A spring unit helps to hold up a robot's arm. This part is its body: it encloses the springs and hangs between two pins, on which it swings through about 40°.

Take the pins' common axis as datum. A head that takes the springs' push is seated 235 mm in front of it, an end cap 168 mm behind. Both have a spigot of 251.8 mm, 5 mm high, and eight M10 screws on a 269 mm circle. The springs are 236 mm across. The plate that squeezes them from behind is 238 mm across and slides forward past the pins' axis.

The pins are 40 mm thick and come in from both sides; their tips stand 134 mm from the middle. They run in sealed drawn-cup needle bearings, 40 × 47 × 20. The brackets' inner faces are 159 mm from the middle.

The springs push with up to 25.4 kN, several times a minute, three shifts. The hall is dusty. 300 bodies a year.

The body links the head to the two pins, so its wall is pulled by 25.4 kN. A tube of 292 mm outside with a 16 mm wall has 13,900 mm² and sees under 2 MPa. Casting, not strength, sets the wall. Ductile iron in sand gives tube and side bosses in one piece at a tooling cost that 300 a year can bear.

At both ends the bore narrows from 260 to 246 mm. The thicker rim holds the M10 threads, 22 mm deep. A register of 252 mm, 6 mm deep, centres head and cap and leaves 1 mm under their spigots.

The 92 mm bosses end 156 mm from the middle, 3 mm short of the brackets. Each is bored 46.98 mm and 23 mm deep, so that the bearing's thin cup is held tight. A pad inside keeps 8 mm of iron behind the bore and still clears the springs by 7 mm and their sliding plate by 6 mm.

Small holes through the bosses serve to clamp the casting for machining.

The model, in CadQuery:

```python
"""Balancer shell."""

import math
import cadquery as cq

PITCH = {10: 1.5}
DRILL_POINT = 140
STOCK = 3  # machining stock on castings
CUP_GRIP = 0.02

BRACKET_IN = 159
SHELL_R, SHELL_WALL, SHELL_LIP, SHELL_Z, SHELL_PCD = 146, 16, 123, (-168, 235), 269
SHELL_BOSS, SPIGOT = (92, BRACKET_IN - 3), 2 * (SHELL_LIP + STOCK)
NEEDLES = (40, 47, 20)  # HK4020-2RS, greased and sealed on both sides


def tapped(m, depth):
    """The metal that a blind tapped hole takes away, entered from +Z at the origin."""
    r, core, deep = m / 2, (m - PITCH[m]) / 2, depth + 3 * PITCH[m]
    tip = deep + core / math.tan(math.radians(DRILL_POINT / 2))
    return (
        cq.Workplane("XZ")
        .polyline([(0, 1), (r, 1), (r, -depth), (core, -depth), (core, -deep), (0, -tip)])
        .close()
        .revolve(360, (0, 0, 0), (0, 1, 0))
        .val()
    )


def shell_casting():
    start, end = SHELL_Z[0] - STOCK, SHELL_Z[1] + STOCK
    inner = SHELL_R - SHELL_WALL
    reach = SHELL_BOSS[1] + STOCK
    bosses = cq.Workplane("YZ").workplane(offset=-reach).circle(SHELL_BOSS[0] / 2).extrude(2 * reach)
    cavity = (
        cq.Workplane("XZ")
        .polyline([
            (0, start), (SHELL_LIP, start), (SHELL_LIP, start + 34), (inner, start + 56),
            (inner, end - 56), (SHELL_LIP, end - 34), (SHELL_LIP, end), (0, end),
        ])
        .close()
        .revolve(360, (0, 0, 0), (0, 1, 0))
    )
    shell = (
        cq.Workplane("XY", origin=(0, 0, start))
        .circle(SHELL_R)
        .extrude(end - start)
        .union(bosses)
        .edges("%BSPLINE")
        .fillet(5)
        .cut(cavity)
    )
    for s in (-1, 1):  # pads behind the needle bearings
        pad = cq.Workplane("YZ", origin=(s * (SHELL_LIP + 2), 0, 0)).circle((NEEDLES[1] + 14) / 2).extrude(s * 12)
        shell = shell.union(pad)
    return shell


piece = shell_casting()

# end faces and spigot bores
for s, z in zip((-1, 1), SHELL_Z):
    face = cq.Workplane("XY", origin=(0, 0, z)).circle(SHELL_R + 5).extrude(s * 2 * STOCK)
    spigot = cq.Workplane("XY", origin=(0, 0, z - s * 6)).circle(SPIGOT / 2).extrude(s * 10)
    piece = piece.cut(face).cut(spigot)

# boss faces and needle bearing bores
for s in (-1, 1):
    face = cq.Workplane("YZ", origin=(s * SHELL_BOSS[1], 0, 0)).circle(SHELL_BOSS[0] / 2 + 3).extrude(s * 2 * STOCK)
    bore = (
        cq.Workplane("YZ", origin=(s * (SHELL_BOSS[1] - NEEDLES[2] - 3), 0, 0))
        .circle((NEEDLES[1] - CUP_GRIP) / 2)
        .extrude(s * 25)
    )
    piece = piece.cut(face).cut(bore)

# the shell is clamped through them
clamps = cq.Workplane("XY", origin=(0, 0, -37)).rarray(300, 64, 2, 2).circle(3).extrude(74)
piece = piece.cut(clamps)

# tapped holes in both end faces
thread = tapped(10, 22)
for s, z in zip((-1, 1), SHELL_Z):
    holes = (
        cq.Workplane(cq.Plane(origin=(0, 0, z), xDir=(1, 0, 0), normal=(0, 0, s)))
        .polarArray(SHELL_PCD / 2, 22.5, 360, 8)
        .eachpoint(lambda loc: thread.moved(loc), True)
    )
    piece = piece.cut(holes)

result = piece
```
